The closing linkage of a circuit breaker has three joints of the same width. Each needs a pin through two outer plates and whatever works between them.

- Outer plates: 3 mm thick, 12.4 mm over their outer faces, 6.4 mm apart inside, with reamed 6 mm holes.
- Between them: a 6 mm link or tongue in two of the joints, the hook of the closing spring in the third.
- Load in the third joint: the spring's hook, of 3.4 mm wire, pulls with 450 N in the middle of the gap.
- The joints swing by up to about 64° at each closing and must stay free, with about 0.2 mm of play along the pin.
- The pin goes in from the front once the linkage is laid together, and must not work out under shock.
- Greased, indoors, -5 to 40 °C.
- Three to a breaker, 4,000 breakers a year: 12,000 pins.

Strength is not the difficulty. With the plates' middles 9.4 mm apart, the hook bends the pin with 450 × 9.4 / 4 = 1.06 N m, or 51 MPa at 5.95 mm diameter. Wear is: a round wire rubs on one spot each time the lever swings. The pin is therefore C45, hardened and ground.

A hardened pin can't be riveted over, and riveting could also pinch the joint. So one end has a head, 9 mm in diameter and 1.5 mm thick, and the other a groove for a standard 5 mm retaining clip. The groove starts 12.6 mm from the head, which leaves 0.2 mm of play over the 12.4 mm stack. It lies outside the plates, so it doesn't weaken the loaded length.

At 12,000 a year, heading the pin from wire wastes less steel than turning a 9 mm bar down to 6 mm.

CAD program (CadQuery, mm):

```python
"""Short pin."""

import cadquery as cq

RUN = 0.05
SIDE_PLAY = 0.2
PIN_D = 6
MID_Y, CORE_T, LINK_T = -18, 6, 3
CORE_Y = MID_Y + CORE_T / 2
INNER_YS = (CORE_Y + SIDE_PLAY + LINK_T, CORE_Y - CORE_T - SIDE_PLAY)
INNER_SPAN = INNER_YS[0] - INNER_YS[1] + LINK_T


def turned(start, *steps, lead_in=0.3):
    """The solid, about Z, of steps (diameter, length) that rise from start."""
    points, z = [], start
    for diameter, length in steps:
        points += [(diameter / 2, z), (diameter / 2, z + length)]
        z += length
    first, last = points[0][0], points[-1][0]
    points = [(first - lead_in, start), (first, start + lead_in), *points[1:-1], (last, z - lead_in), (last - lead_in, z)]
    return (
        cq.Workplane("XZ")
        .polyline([(0, start), *points, (0, z)])
        .close()
        .revolve(360, (0, 0, 0), (0, 1, 0))
    )


E_CLIP = {3.2: (7, 0.6), 5: (11, 0.7), 7: (14, 0.9)}  # outside, thickness


def headed_pin(grip, diameter=PIN_D, groove=5):
    """The head bears on z = 0; the groove for the clip begins one grip below it."""
    width = E_CLIP[groove][1] + RUN
    return turned(-grip - 2, (diameter - RUN, 2 - width), (groove, width), (diameter - RUN, grip), (1.5 * diameter, 1.5))


SHORT_GRIP = INNER_SPAN + SIDE_PLAY

result = headed_pin(SHORT_GRIP)
```
